The front cover of a floor robot hides the inside but must leave its lidar a free view of at least 150°. It comes off for service. 50 a year.

x across, y rearward from the robot's middle, z from the floor.

- The shell round it is flush: a cone about z, radius 300 at z = 250, growing downward at 5°, wall 3 mm, hem at z = 28. Its opening is 326 wide at the hem and 304 at the top, z = 169, with upper corners of R39; each side steps in to x = ±144 at z = 70.
- Lidar: a drum of 76 mm at (0, −270), z = 84 to 125, scanning at z = 115. It turns and must not be touched.
- Base plate, 4 mm thick, top at z = 32, front edge at radius 314: M4 screws come up at (±132, −272).
- A bracket face at y = −288 holds an M3 nut at x = 0, z = 155.

Feet and boxes will bump it.

The lidar needs a deep slot that opens to the front, with an upright hole in its floor. Whichever way a simple tool parts, one of the two is an undercut. At 50 a year I print the cover in PA12 and paint it.

The slot is 50 mm high, from z = 88 to 138, with the scan plane near its middle. Its side walls open to about 290 mm at the mouth, which leaves the lidar some 170°. The drum stands in a hole in the slot's floor with 1.5 mm of play all round. There it locks the cover, so for service the lidar comes out first: unplugged and unscrewed from below, it lifts over the floor and leaves through the mouth.

The skin is 3 mm thick, and a rim along its sides and top reaches 8 mm deep against bumps. It starts 1.5 mm above the base plate. The hem has no rim: between the feet a bump can push it back some 2 mm, onto the plate's edge. The outline leaves 0.8 mm to the shell. Two gusseted feet stand on the base plate with brass inserts for the M4 screws. At the top a 12 mm boss reaches back to the bracket, so the flush M3 screw pulls against solid material and doesn't bend the skin.

The model, in build123d:

```python
"""Fascia."""

import functools
import math
from build123d import *

UP = (Align.CENTER, Align.CENTER, Align.MIN)
SIDES = {"left": 1, "right": -1}  # the robot's own sides, along x
CLEARANCE = {2.5: 2.7, 3: 3.4, 4: 4.5, 5: 5.5, 6: 6.6}
SINK = 2.24  # ISO 10642 head, in thread diameters
INSERT_D = 5.6
INSERT_HOLE_DEPTH = 9
INSERT_LEAD_IN = 1
INSERT_FLANGE_D, INSERT_FLANGE_T = 8, 1  # the plate bears on the flange, so that the screw clamps metal only
BOND = 0.1  # glue line
DECK_TOP, DECK_T = 250, 5
HALF_WIDTH, END_R, CORNER_R = 225, 300, 90
DIFFUSER_H = 10
DECK_GAP = 1.5  # also the rim's gap over the base plate
DIFFUSER_Z = DECK_TOP - DECK_T - DECK_GAP - DIFFUSER_H
HEM, FLARE, WALL = 28, 5, 3
SHELL_TOP = DIFFUSER_Z - BOND  # the shell's flared wall ends here
LUG_D, LUG_H, LUG_REACH, LUG_PAD = 14, 12, 20, (26, 44)
FASCIA_TOP, FASCIA_HEM_X, FASCIA_TOP_X, FASCIA_R = 168, 162, 151, 38
FASCIA_RIM = 8
LIDAR_PLAY = 1.5
NOTCH = [(160, 58, 4), (143, 61, 9), (143, 79, 9), (157, 88, 6)]  # x, z, radius
SLOT_FLOOR, SLOT_ROOF, SLOT_R, SLOT_LIP_R = 88, 138, 6, 3
SLOT_MOUTH, SLOT_BACK = (146, -279), (52, -221)  # the side walls run between these
FASCIA_SCREW_Z, FASCIA_BOSS_D = 155, 12
FASCIA_LUG = ((132, -272), -64)
PLATE_T = 4
BASE_TOP = HEM + PLATE_T
LIDAR_Y = -270
LIDAR_D = 76
CAMERA_TAB_Y = -288


def outline(corners):
    """A face through corners (x, y) or (x, y, radius)."""
    with BuildSketch() as face:
        Polygon(*[c[:2] for c in corners], align=None)
        for x, y, radius in (c for c in corners if len(c) == 3):
            fillet(face.vertices().sort_by_distance((x, y, 0))[0], radius)
    return face.sketch


def both_sides(half):
    """Corners on the +x side, followed by their mirror images."""
    return [*half, *[(-c[0], *c[1:]) for c in reversed(half)]]


def turned(profile):
    """A body of revolution about z through corners (radius, z)."""
    with BuildPart() as body:
        revolve(Plane.XZ * outline(profile), Axis.Z)
    return body.part


def insert_hole():
    """The hole for a heat-set insert from z = 0 downward, with a recess for its flange and a lead-in that takes the melt."""
    r, flange, floor = INSERT_D / 2, INSERT_FLANGE_D / 2, -INSERT_FLANGE_T
    return turned([(0, 0), (0, -INSERT_HOLE_DEPTH), (r, -INSERT_HOLE_DEPTH), (r, floor - INSERT_LEAD_IN), (r + INSERT_LEAD_IN, floor), (flange, floor), (flange, 0)])


def plan(out=0):
    """The robot's outline from above at z = 250, offset by out: two straight sides, and ends that are arcs about the middle."""
    with BuildSketch() as face:
        Circle(END_R + out)
        Rectangle(2 * (HALF_WIDTH + out), 3 * END_R, mode=Mode.INTERSECT)
        fillet([v for v in face.vertices() if abs(v.Y) > 1], CORNER_R + out)
    return face.sketch


def flare(z):
    """How far the skin stands outside that outline at height z."""
    return (DECK_TOP - z) * math.tan(math.radians(FLARE))


@functools.cache
def skin(inset=0):
    """The flared body from the hem up to SHELL_TOP, inset from the outer face."""
    with BuildPart() as body:
        extrude(Plane.XY.offset(HEM) * plan(flare(HEM) - inset), amount=SHELL_TOP - HEM, taper=FLARE)
    return body.part


def fascia_outline(out=0):
    """The fascia from the front, with a round notch in each side; it runs on below the hem."""
    with BuildSketch() as face:
        add(outline(both_sides([(FASCIA_HEM_X + 1, HEM - 14), *NOTCH, (FASCIA_TOP_X, FASCIA_TOP, FASCIA_R)])))
        if out:
            offset(amount=out)
    return face.sketch


def lug():
    """A foot on the base plate for a heat-set insert, with a gusset; it runs along x into the wall."""
    with BuildPart() as foot:
        with BuildSketch(Plane.XY.offset(BASE_TOP)):
            SlotCenterPoint((LUG_REACH / 2, 0), (0, 0), LUG_D)
        extrude(amount=LUG_H)
        low = BASE_TOP + LUG_H - 1
        extrude(Plane.XZ * outline([(-LUG_D / 4, low), (LUG_REACH, low), (LUG_REACH, low + LUG_PAD[1])]), amount=WALL / 2, both=True)
        with Locations(Location((0, 0, BASE_TOP), (180, 0, 0))):
            add(insert_hole(), mode=Mode.SUBTRACT)
    return foot.part


FASCIA_SCREW_Y = -END_R - flare(FASCIA_SCREW_Z + SINK * 3 / 2)


def lidar_slot(out=0):
    """The room round the lidar: a wedge that opens toward the front, with coved corners."""
    mouth, back = Vector(*SLOT_MOUTH), Vector(*SLOT_BACK)
    far = mouth + (mouth - back) * 0.8
    with BuildPart() as room:
        with BuildSketch(Plane.XY.offset(SLOT_FLOOR - out)):
            add(outline(both_sides([(far.X, far.Y), (back.X, back.Y, 8 * SLOT_R)])))
            if out:
                offset(amount=out, kind=Kind.INTERSECTION)
        extrude(amount=SLOT_ROOF - SLOT_FLOOR + 2 * out)
        fillet([e for e in room.edges() if abs((e @ 0).Z - (e @ 1).Z) < 1 and e.center().Y > far.Y + 1], SLOT_R + out)
    return room.part


front = extrude(Plane.XZ * fascia_outline(), amount=2 * END_R, dir=(0, -1, 0))
with BuildPart() as rim:  # stiffens the sides and top from inside, above the base plate
    add(front)
    extrude(Plane.XZ * fascia_outline(-WALL), amount=2 * END_R, dir=(0, -1, 0), mode=Mode.SUBTRACT)
    add(skin(WALL / 2), mode=Mode.INTERSECT)
    add(skin(FASCIA_RIM), mode=Mode.SUBTRACT)
    split(bisect_by=Plane.XY.offset(BASE_TOP + DECK_GAP))
screw = Plane((0, FASCIA_SCREW_Y, FASCIA_SCREW_Z), z_dir=(0, -1, 0))
with BuildPart() as fascia:
    add(skin())
    add(skin(WALL), mode=Mode.SUBTRACT)
    add(rim.part)
    add(lidar_slot(WALL) & skin(WALL / 2))
    add(front, mode=Mode.INTERSECT)
    add(lidar_slot(), mode=Mode.SUBTRACT)
    fillet(fascia.faces().filter_by(GeomType.CONE).sort_by_distance((0, -2 * END_R, HEM))[0].inner_wires()[0].edges(), SLOT_LIP_R)
    with Locations((0, LIDAR_Y, SLOT_FLOOR - WALL)):
        Cylinder(LIDAR_D / 2 + LIDAR_PLAY, 2 * WALL, align=UP, mode=Mode.SUBTRACT)
    (x, y), way = FASCIA_LUG
    add([Location((side * x, y, 0), side * (way + 90) - 90) * lug() & skin(WALL / 2) for side in SIDES.values()])
    with BuildSketch(screw.offset(-WALL / 2)):  # boss that bears on the bracket with the M3 nut
        Circle(FASCIA_BOSS_D / 2)
    extrude(amount=FASCIA_SCREW_Y - CAMERA_TAB_Y + WALL / 2)
    head, bore = SINK * 3 / 2 + 0.1, CLEARANCE[3] / 2
    with Locations(screw):
        add(turned([(0, 2), (head, 2), (head, 0.1), (bore, 0.1 + bore - head), (bore, -4 * FASCIA_RIM), (0, -4 * FASCIA_RIM)]), mode=Mode.SUBTRACT)

result = fascia.part
```
